- Closes the rear right arm of a folding quadcopter from below, and gives it its lower pivot and its foot.
- Datum: fold axis; z = 0 on the beam's underside; +y along the arm, +x outward.
- Arm: a channel open below, about 7 mm wide inside along the beam. Its underside is at z 3.5 near the pivot and falls to 0 between y 12.6 and 20. Between y 76 and 78.5 it rises to 0.7, and stays there under the motor cup.
- Motor cup: centre (11.2, 85.6), about 17 mm inside, deck at z 7. It holds a 14.2 mm board; five wires run to the pivot.
- Fixing points: (7.5, 0.3) at z 5.7; (10.2, 40) and (11, 72.6) at z 2.2. They take 1.4 x 4 mm tapping screws, with heads 2.7 mm wide and 1.15 mm high.
- Body socket: 5.2 mm bore, below z 3.5.
- Ground: z -7.
- A propeller guard clips into a 3 x 1 mm notch in the foot, from the arm's end at z -2.4.
- Loads: 7 N sideways on the pivot; the 172 g craft may land on this foot.
- 100,000 a year.

A landing pushes on the foot at the far end of a thin plate, so the plate alone shouldn't carry it. A skirt with 0.95 mm walls plugs into the motor cup and stands against its deck. A 6 mm gap in the skirt lets the wires out.

The plate is 1 mm thick, follows the arm's stepped underside and leaves 0.1 mm to the channel's walls. Three screw heads sink into wells.

The pivot is a 5 mm stub, cored to 3 mm so that it doesn't sink in moulding. At its root, 7 N x 1.6 mm = 11 N·mm on 10.7 mm³ is about 1 MPa, which ABS carries easily.

The hollow foot tapers from 7.2 x 6.2 to 5.6 x 4.8 mm, so it draws with the plate. Only the guard's notch lies across the draw, and it costs the mould one slide.

The model, in build123d:

```python
"""Right foot cover."""

import math
from functools import cache
from build123d import *

def oblong(width, length, radius=0, x=0, y=0):
    return [(x + i * width / 2, y + j * length / 2, radius) for i, j in ((1, -1), (1, 1), (-1, 1), (-1, -1))]


WALL, RIB, DRAFT, PLAY = 1.0, 1.0, 1.0, 0.1
BOSS_DRAFT = 0.6
SMALL_CLEAR = 1.6
SMALL_WELL = 3.2
REAR_ARM_Z = 7
MOTOR_X, MOTOR_Y = 11.2, 85.6
ARM_H, ROOT_Z0, ROOT_Z1, ARM_EDGE = 12, 3.5, 10, 1.3
ROOT_CORNER, ROOT_END, BEAM_OUT, BEAM_IN, ROOT_INNER = (13.7, 2.2), (13.7, 13), (15.6, 82), (7, 82), (-8, 4)
BEAM_START = (5.3, 17.5)
ARM_PLAN = [(*ROOT_CORNER, 7), (*ROOT_END, 1.5), (14.3, 14.6, 2), BEAM_OUT, BEAM_IN, (*BEAM_START, 9), (*ROOT_INNER, 7), (-8, -9.6, 7.5), (5.6, -9.6, 5)]
BELLY_RAMP, BACK_RAMP, RAMP_R = (12.6, 20), (13, 25), 6
CUP_D, CUP_H, BELL_GAP, CUP_RAMP, CUP_LIFT = 19, 8, 0.9, (76, 78.5), 0.7
FOOT = [(7.2, 6.2, -1.2, 3.8), (5.6, 4.8, -1.2, 3.8)]
GUARD_SLOT_W, GUARD_SLOT_H, GUARD_SLOT_Z = 3, 1, -2.4
BELL_D = 17.4
STUB_D = 5
STUB_Z = 0.3
ARM_HOLLOW = [(12.5, 2.7, 6), (10.5, 13, 12), (13.6, 31, 20), (14.6, 81), (8, 81), (6.8, 36, 20), (7.3, 16.6, 11), (-7, 3.6, 6), (-7, -7.8, 6.5), (5.7, -7.8, 4)]
ROOT_ROOF = 1.6
COVER_T, HEAD_SINK, SKIRT_T, SKIRT_GAP = 1, 1.2, 0.95, 6
COVER_SCREWS = [(7.5, 0.3, ROOT_Z0), (10.2, 40, 0), (11, 72.6, 0)]


def slope(degrees):
    return math.tan(math.radians(degrees))


def corners_of(points):
    """Each corner of a closed outline with the directions into and out of it, and its radius."""
    for a, b, c in zip([points[-1], *points], points, [*points[1:], points[0]]):
        here = Vector(b[:2])
        yield here, (here - Vector(a[:2])).normalized(), (Vector(c[:2]) - here).normalized(), b[2] if len(b) > 2 else 0


def inset(points, by):
    """An anticlockwise outline moved inward."""
    moved = []
    for here, into, out, radius in corners_of(points):
        here += Vector(-(into.Y + out.Y), into.X + out.X) * (by / (1 + into.dot(out)))
        moved.append((here.X, here.Y, radius and max(radius - math.copysign(1, into.cross(out).Z) * by, 0.3)))
    return moved


def outline(points, z=0):
    """The wire through an outline's corners, each rounded by its radius."""
    ends, edges = [], []
    for here, into, out, radius in corners_of(points):
        here += Vector(0, 0, z)
        back = radius * math.tan(math.radians(into.get_angle(out)) / 2)
        ends.append((here - into * back, here + out * back, into, radius))
    for (start, end, into, radius), following in zip(ends, [*ends[1:], ends[0]]):
        if radius:
            edges.append(Edge.make_tangent_arc(start, into, end))
        edges.append(Edge.make_line(end, following[0]))
    return Wire(edges)


def prism(points, z0, z1, draft=DRAFT):
    """An outline at z0, drawn up or down to z1 and narrowing by its draft."""
    return Solid.make_loft([outline(points, z0), outline(inset(points, abs(z1 - z0) * slope(draft)), z1)], ruled=True)


def peg(x, y, d, z0, z1, draft=BOSS_DRAFT):
    """A round post or core pin of diameter d at z0, narrowing toward z1."""
    base, length = Plane((x, y, z0), x_dir=(1, 0, 0), z_dir=(0, 0, z1 - z0)), abs(z1 - z0)
    return Solid.make_cone(d / 2, d / 2 - length * slope(draft), length, base) if draft else Solid.make_cylinder(d / 2, length, base)


def across(profile, half=60):
    """A side profile of (y, z) corners, drawn right across the craft."""
    return Solid.extrude(Face(Plane.YZ.offset(-half) * outline(profile)), (2 * half, 0, 0))


def beneath(line, depth=-60):
    """All that lies under a line of the side view."""
    return across([(line[0][0], depth), (line[-1][0], depth), *reversed(line)])


def spun(profile, degrees=360):
    """A profile of (radius, z) corners, revolved about z."""
    return Solid.revolve(Face(Plane.XZ * outline(profile)), degrees, Axis.Z)


def rim_of(builder, way):
    """The edges round all faces that look up (1) or down (-1)."""
    edges = [e for face in builder.faces() if way * face.normal_at().Z > 0.5 for e in face.edges()]
    return [e for e in edges if sum(e.is_same(other) for other in edges) == 1]


def block(x0, x1, y0, y1, z0, z1):
    return Pos(x0, y0, z0) * Solid.make_box(x1 - x0, y1 - y0, z1 - z0)


def rib(x0, x1, y0, y1, tip_z, root_z):
    """A rib of that size at its tip, thickening toward its root."""
    return prism(oblong(abs(x1 - x0), y1 - y0, 0, (x0 + x1) / 2, (y0 + y1) / 2), tip_z, root_z, -BOSS_DRAFT)


def web(start, end, tip_z, root_z, thickness=RIB):
    """A rib from one point of the plan to another."""
    run = Vector(end) - Vector(start)
    return Pos(*start) * Rot(0, 0, math.degrees(math.atan2(run.Y, run.X))) * rib(0, run.length, -thickness / 2, thickness / 2, tip_z, root_z)


def holes(places, d, z0, z1):
    """Plain holes, each formed by a pin."""
    return [peg(x, y, d, z0, z1, 0) for x, y in places]


def arm_profile(by=0):
    """Side view of the arm's back: low over the root, rising to the beam."""
    root, beam = ROOT_Z1 - by / WALL * ROOT_ROOF, ARM_H - by * 1.05
    return [(-20, root), (BACK_RAMP[0], root, 12), (BACK_RAMP[1] + 3 * by, beam, 12), (100, beam)]


def arm_underside(rise=0):
    return beneath([(-30, ROOT_Z0 + rise), (BELLY_RAMP[0] + rise / 5, ROOT_Z0 + rise, RAMP_R + rise), (BELLY_RAMP[1] + rise / 5, rise),
                    (CUP_RAMP[0], rise), (CUP_RAMP[1], CUP_LIFT + rise), (110, CUP_LIFT + rise)])


def cup_body(by, z0, z1):
    return peg(MOTOR_X, MOTOR_Y, CUP_D + 0.3 - 2 * (by + (z0 + 1) * slope(DRAFT)), z0, z1, DRAFT)


@cache
def arm_body(by=0):
    """Root, beam and motor cup as one solid that runs on under the rim."""
    with BuildPart() as body:
        add(prism(inset(ARM_HOLLOW, by - WALL) if by else ARM_PLAN, -1, ARM_H + 1))
        add(beneath(arm_profile(by)), mode=Mode.INTERSECT)
        if not by:
            fillet([e for e in rim_of(body, 1) if e.center().Y < BEAM_OUT[1] - 1], ARM_EDGE)
        add(peg(MOTOR_X, MOTOR_Y, BELL_D + 2 * (BELL_GAP + by) + 0.2, CUP_H - by, ARM_H + 2, -DRAFT), mode=Mode.SUBTRACT)
        add(cup_body(by, -1, CUP_H - by))
    return body.part


def leg_body(rows, length, by=0):
    """A tapered leg or foot under the motor cup."""
    heights = (CUP_LIFT + (COVER_T + 0.3 if by else 0.5), by - length)
    leg = Solid.make_loft([outline(inset(oblong(w, l, 1.5, MOTOR_X + x, MOTOR_Y + y), by), z) for (w, l, x, y), z in zip(rows, heights)], ruled=True)
    return leg if by else leg.fillet(1, leg.faces().sort_by(Axis.Z)[0].edges())


def cover_wells():
    return [peg(x, y, SMALL_WELL, z + HEAD_SINK, z - 0.5, -DRAFT) for x, y, z in COVER_SCREWS]


def guard_slot():
    """The notch in a rear foot into which a propeller guard clips."""
    _, length, x, y = FOOT[0]
    return Pos(MOTOR_X + x, MOTOR_Y + y, GUARD_SLOT_Z) * block(-GUARD_SLOT_W / 2, GUARD_SLOT_W / 2, length / 2 - 2, 12, -GUARD_SLOT_H / 2, GUARD_SLOT_H / 2)


def cover_skirt():
    """It plugs into the motor cup and stands against its deck, and so carries the leg."""
    root, deck = CUP_LIFT + COVER_T, CUP_H - WALL
    with BuildPart() as skirt:
        add(cup_body(WALL + PLAY, root, deck))
        add(peg(MOTOR_X, MOTOR_Y, skirt.faces().sort_by(Axis.Z)[-1].bounding_box().size.X - 2 * SKIRT_T, deck, root), mode=Mode.SUBTRACT)
        add(web((MOTOR_X, MOTOR_Y), (MOTOR_X, MOTOR_Y - CUP_D), root, deck, SKIRT_GAP), mode=Mode.SUBTRACT)
    return skirt.part


def arm_cover(rows, length):
    """The plate that closes an arm from below, with the hinge stub and a hollow leg."""
    with BuildPart() as cover:
        add(arm_body(WALL + PLAY))
        add(arm_underside(COVER_T), mode=Mode.INTERSECT)
        add(arm_underside(), mode=Mode.SUBTRACT)
        add(spun([(0, STUB_Z), (STUB_D / 2 - 0.3, STUB_Z), (STUB_D / 2, STUB_Z + 0.3), (STUB_D / 2, ROOT_Z0 + 0.5), (0, ROOT_Z0 + 0.5)]))
        add(peg(0, 0, STUB_D - 2 * COVER_T, ROOT_Z0 + COVER_T, STUB_Z + COVER_T), mode=Mode.SUBTRACT)
        add([cover_skirt(), leg_body(rows, length)])
        add(leg_body(rows, length, COVER_T), mode=Mode.SUBTRACT)
        for x, y, z in COVER_SCREWS:
            add(peg(x, y, SMALL_WELL + 2 * RIB, z + HEAD_SINK + COVER_T, z + 0.5, -DRAFT))
            add(holes([(x, y)], SMALL_CLEAR, z, z + HEAD_SINK + COVER_T), mode=Mode.SUBTRACT)
        add(cover_wells(), mode=Mode.SUBTRACT)
        if rows is FOOT:
            add(guard_slot(), mode=Mode.SUBTRACT)
    return cover.part


@cache
def make_right_foot_cover():
    return arm_cover(FOOT, REAR_ARM_Z)


result = make_right_foot_cover()
```
